This part is one side wall of a scrap conveyor's level tail end. Sizes count from the tail shaft's axis.

- The 25 mm shaft runs in a two-bolt flange unit on the wall's outer face, with M10 bolts 99 mm apart, one above the other.
- The belt's chain lines run 81 mm above and below the axis. Cleats stand 32 mm out from them all round.
- A 3 mm pan closes the trough below and behind the tail.
- The next wall section butts on 2,550 mm ahead of the axis.
- Chain pitch is 25.4 mm. As the belt wears it is shortened by two pitches, and the shaft's position must cover that.
- If the belt jams, the shaft pulls forward with up to 4.3 kN on this wall.
- Hot dross and steel offcuts ride on the belt.
- 24 a year.

The wall is flat, so it is laser cut from 5 mm S235 and welded to its neighbours.

The cleats sweep 113 mm from the axis. A half height of 130 mm leaves 14 mm over the 3 mm pan, and the upper edge stands 17 mm above the cleats.

Removing two pitches shortens the loop by 50.8 mm, which moves the shaft by half of that, 25.4 mm. The shaft hole and both bolt holes are therefore slots with 26 mm of travel, 13 mm to each side. The shaft slot is 32 mm high and clears the shaft by 3.5 mm.

The wall ends 140 mm behind the axis. With the shaft fully back, the cleats reach 126 mm, which leaves 11 mm to the pan's upright end.

Only the friction under the two M10 bolts holds the shaft's position. That is 2.2 kN a bolt in a jam, so they must be tightened properly after each adjustment. A bare M10 nut doesn't allow that: it bears on only some 24 mm² beside the 11 mm slot, which crushes at about 12 kN, and at a friction of 0.15 that holds 1.8 kN. Each nut therefore stands on a steel washer of 20 x 2 mm, and the bolts are 35 mm long, of grade 8.8, and tightened to 45 N m. The clamping force is then about 22 kN, which holds 3.3 kN a bolt. On the washer's 106 mm² beside the slot it presses with some 210 N/mm², and the wall crushes at about 490 N/mm². The model has only the wall, so these washers and bolts must still be added to the conveyor's parts list.

The model, in build123d:

```python
"""Trough tail side. The tail shaft's axis lies at y = -550, z = 190; +y is ahead, z is up, and x runs through the wall."""

from build123d import *

CLEAR = {3: 3.4, 4: 4.5, 5: 5.5, 6: 6.6, 8: 9, 10: 11, 12: 13.5, 16: 17.5}  # clearance holes, ISO 273 medium
SPINDLE_HOLE = 32
UNIT_25 = (25, 130, 68, 99, 10, 11, 27, 33.7, 1.7, 35.8)
TROUGH_T = 5
TROUGH_HALF = 130
TAIL_Y = -550
TAIL_Z = 190
TROUGH_YS = (TAIL_Y - 140, 2000, 4000)  # the tail's end, and the seams between the lengths
TAIL_TAKE_UP = 26
CUT = Mode.SUBTRACT
ACROSS = {"X": Plane.YZ, "Y": Plane.ZX, "Z": Plane.XY}  # a section's first size lies along the next axis


def slotted(d, travel):
    with BuildSketch() as section:
        SlotCenterToCenter(travel, d) if travel else Circle(d / 2)
    return section.sketch


def run(section, axis, start, end, at=(0, 0), mode=Mode.ADD):
    """Extrudes a section along an axis, from start to end."""
    plane = ACROSS[axis]
    extrude(plane.offset(start) * Pos(*at) * section, end - start, dir=plane.z_dir, mode=mode)


def block(x, y, z, mode=Mode.ADD):
    """A box between two values on each axis; a single size is centred."""
    spans = [sorted(s) if isinstance(s, tuple) else (-s / 2, s / 2) for s in (x, y, z)]
    with Locations(tuple((a + b) / 2 for a, b in spans)):
        Box(*(b - a for a, b in spans), mode=mode)


def shaft_holes(y, z, slot=0):
    """For a shaft and the bolts of its upright flange unit; slot: how far the unit slides to take up the belt."""
    for d, rise in ((SPINDLE_HOLE, 0), (CLEAR[UNIT_25[4]], -UNIT_25[3] / 2), (CLEAR[UNIT_25[4]], UNIT_25[3] / 2)):
        run(slotted(d, slot), "X", 0, TROUGH_T, (y, z + rise), CUT)


with BuildPart() as side:
    block((0, TROUGH_T), TROUGH_YS[:2], (TAIL_Z - TROUGH_HALF, TAIL_Z + TROUGH_HALF))
    shaft_holes(TAIL_Y, TAIL_Z, TAIL_TAKE_UP)  # each nut stands on a 20 x 2 washer, as it would crush the slot's edges

result = side.part
```
